Please draw the outer housing of a toy cat's hind thigh. Datum: hip axis, z = 0 at the face toward the body, z outward, Y up.

The hip's hub ends in an 8.95 mm square at z 20, tapering 0.7° a side, and wants 11 mm of grip; a 2.6 mm screw comes in along the axis. A clear dome covers the upper thigh. Its hollow is 37 mm wide and 22.1 high at the hip axis, with a roof that slopes 0.1 mm outward for each mm down, and a 7.2 mm bore in it centres on you at z 22.6.

The knee axis is at Y −27.5. A knee block sits below Y −20.7, out to z 20.2, and its tab, z 3.5 to 5.1, is screwed to you at (±6.4, −13.4) together with a cover, by 2.6 mm tapping screws that reach z 12.3. The knee pin, 3 mm, comes out of the block and ends at z 24.5; you carry that end. A 50 N sideways push on the ankle puts 116 N on it. Beyond z 20.2 the shank swings round you, 10.3 mm from the knee axis.

Left and right, 200,000 a year in all, used indoors.

Every interface here is symmetric about the thigh's middle, so I keep the whole shape symmetric and one tool makes left and right. It is an ABS shell with 1.6 mm walls, open toward the body.

From the round upper part a tongue runs down outside the knee block, so the pin is held at both ends. Its bore starts at 3.16 mm, narrows slightly and is blind, which keeps the pin in. On about 4.3 mm of pin, 116 N is 9 MPa. A round boss outside gives the bore its depth.

The hub's socket is moulded about 0.015 mm tight a side with the hub's taper, so the axial screw pulls the joint solid. Two bosses end at z 5.1, right on the block's tab, and two screws then clamp cover, tab and thigh together. A small cone at z 22.6 centres the dome.

The model, in FreeCAD:

```python
"""Hind thigh."""

import math
import FreeCAD as App
import Part
from FreeCAD import Vector

DRAFT, BOSS_DRAFT = 1, 0.7  # degrees
THIN = 1.6  # legs and small housings
PILOT_D = 2.1
CLEAR_D = 2.8
BOSS_D = 5.4
THIGH_R = 18.4
THIGH_H = 22
THIGH_RISE = 0.1
THIGH_FULL = 2.8
THIGH_HEM, THIGH_HEM_W, KNEE_W = 20.7, 14.6, 11.2  # lower edge of the thigh, half widths there and at the knee
HIND = 27.5  # axis to knee
DOME_SEAT = 22.6
HUB_SQUARE = 9
HUB_END = 20
HUB_GRIP = 11
THIGH_SCREWS = [(-6.4, -13.4), (6.4, -13.4)]
BLOCK_Z = 3.5
BLOCK_TOP = 20.2
KNEE_BOSS_R = 5.2
KNEE_BOSS_Z = 26.6
KNEE_PIN = (3, 20)
LUG_HUB_R = 2.9


def toward(length, angle, start=(0, 0)):
    return start[0] + length * math.cos(math.radians(angle)), start[1] + length * math.sin(math.radians(angle))


def tan(angle):
    return math.tan(math.radians(angle))


def peg(at, tip, root, r, draft=DRAFT):
    """A round boss or core pin along Z: radius r at its tip, wider toward its root."""
    long = abs(root - tip)
    return Part.makeCone(r, r + long * tan(draft), long, Vector(at[0], at[1], tip), Vector(0, 0, root - tip))


def outline(width, r, z):
    """A square with round corners, centred on the Z axis."""
    c = width / 2 - r
    corners = [(c, -c), (c, c), (-c, c), (-c, -c)]
    edges = []
    for k, (x, y) in enumerate(corners):
        circle = Part.Circle(Vector(x, y, z), Vector(0, 0, 1), r)
        edges.append(Part.Arc(circle, math.radians(90 * k - 90), math.radians(90 * k)).toShape())
        p = toward(r, 90 * k, (x, y))
        q = toward(r, 90 * k, corners[(k + 1) % 4])
        edges.append(Part.makeLine(Vector(p[0], p[1], z), Vector(q[0], q[1], z)))
    return Part.Wire(edges)


def pilot(at, face, end, d=PILOT_D):
    """A cored hole, d across at its mouth in the face."""
    return peg(at, face - 0.5, end, d / 2, -BOSS_DRAFT)


def arch(half, high, full, count=12):
    """Evenly spaced points over half a superellipse, leaning in by the draft."""
    lean = tan(1.5 * DRAFT) * abs(high)
    fine = []
    for k in range(301):
        t = k * math.pi / 300
        r = abs(math.sin(t)) ** (2 / full) if 0 < k < 300 else 0
        fine.append(Vector((half - lean * r) * math.copysign(abs(math.cos(t)) ** (2 / full), math.cos(t)), high * r, 0))
    run = [0.0]
    for a, b in zip(fine, fine[1:]):
        run.append(run[-1] + (b - a).Length)
    points = [fine[0]]
    for k in range(1, count):
        s = run[-1] * k / count
        i = max(j for j, d in enumerate(run) if d <= s)
        points.append(fine[i] + (fine[i + 1] - fine[i]) * ((s - run[i]) / (run[i + 1] - run[i])))
    return points + [fine[-1]]


def thigh_skin(length, wall=0):
    """A thigh from its inner face outward, with the tongue that runs down over the knee."""
    knots = [0.0]
    for step in (1, 1, 1, 2.2, 1.4, 0.75, 0.75, 0.75, 0.75, 1.4, 2.2, 1, 1, 1):
        knots.append(knots[-1] + step)
    sections = []
    for p in arch(THIGH_R, THIGH_H, THIGH_FULL, 18)[:9]:
        size, rise = p.x / THIGH_R, p.y / THIGH_H
        r, knee = (THIGH_R - wall) * size, (KNEE_W - wall) * size
        half = [toward(r, angle) for angle in (60, 30, 0)]
        half += [((THIGH_HEM_W - wall) * size, -THIGH_HEM), toward(knee, -20, (0, -length)), toward(knee, -55, (0, -length))]
        ring = [(0, r), *half, (0, -length - knee), *[(-x, y) for x, y in reversed(half)]]
        line = [Vector(x, y, rise * (THIGH_H - wall - THIGH_RISE * y) - (1 - rise) * wall / 2) for x, y in ring]
        curve = Part.BSplineCurve()
        curve.interpolate(Points=line, PeriodicFlag=True, Parameters=knots)
        sections.append(Part.Wire([curve.toShape()]))
    return Part.makeLoft(sections, True, False, False, 8)


def below_hem(hem, top):
    """What lies under a drafted edge across the thigh, up to Z = top."""
    line = [(-hem + 10 * tan(2 * DRAFT), -10), (-hem - top * tan(2 * DRAFT), top), (-90, top), (-90, -10)]
    points = [Vector(-60, y, z) for y, z in line]
    return Part.Face(Part.makePolygon(points + points[:1])).extrude(Vector(120, 0, 0))


def hub_socket(tip, root, grow=0):
    wide = grow + abs(root - tip) * tan(BOSS_DRAFT)
    return Part.makeLoft([outline(HUB_SQUARE + 2 * g, 0.8 + g, z) for g, z in ((grow, tip), (wide, root))], True, True)


length = HIND

knee, seat = (0, -length), BLOCK_Z + THIN
inside = [hub_socket(HUB_END - HUB_GRIP, 30, 1.5), peg(knee, BLOCK_TOP, 30, LUG_HUB_R + 0.6)]
inside += [peg(at, seat, seat + 60, BOSS_D / 2, BOSS_DRAFT) for at in THIGH_SCREWS]

shell = thigh_skin(length).cut(below_hem(THIGH_HEM, BLOCK_TOP))
shell = max(shell.Solids, key=lambda s: s.Volume)
shell = shell.fuse([
    peg((0, 0), DOME_SEAT, HUB_END + 1, 3.4, 10),
    peg(knee, KNEE_BOSS_Z, BLOCK_TOP + 1.5, KNEE_BOSS_R - 0.4, 8),
]).removeSplitter()
shell = shell.cut(thigh_skin(length, THIN).cut(inside))
shell = shell.cut([
    hub_socket(HUB_END, 5, -0.04),
    Part.makeCylinder(CLEAR_D / 2, 31 - HUB_END, Vector(0, 0, HUB_END - 1)),
    *[pilot(at, seat, 18) for at in THIGH_SCREWS],
])
shell = shell.cut(pilot(knee, BLOCK_TOP, BLOCK_Z + 1.2 + KNEE_PIN[1], KNEE_PIN[0] + 0.16))

result = shell.removeSplitter()
Part.show(result)
```
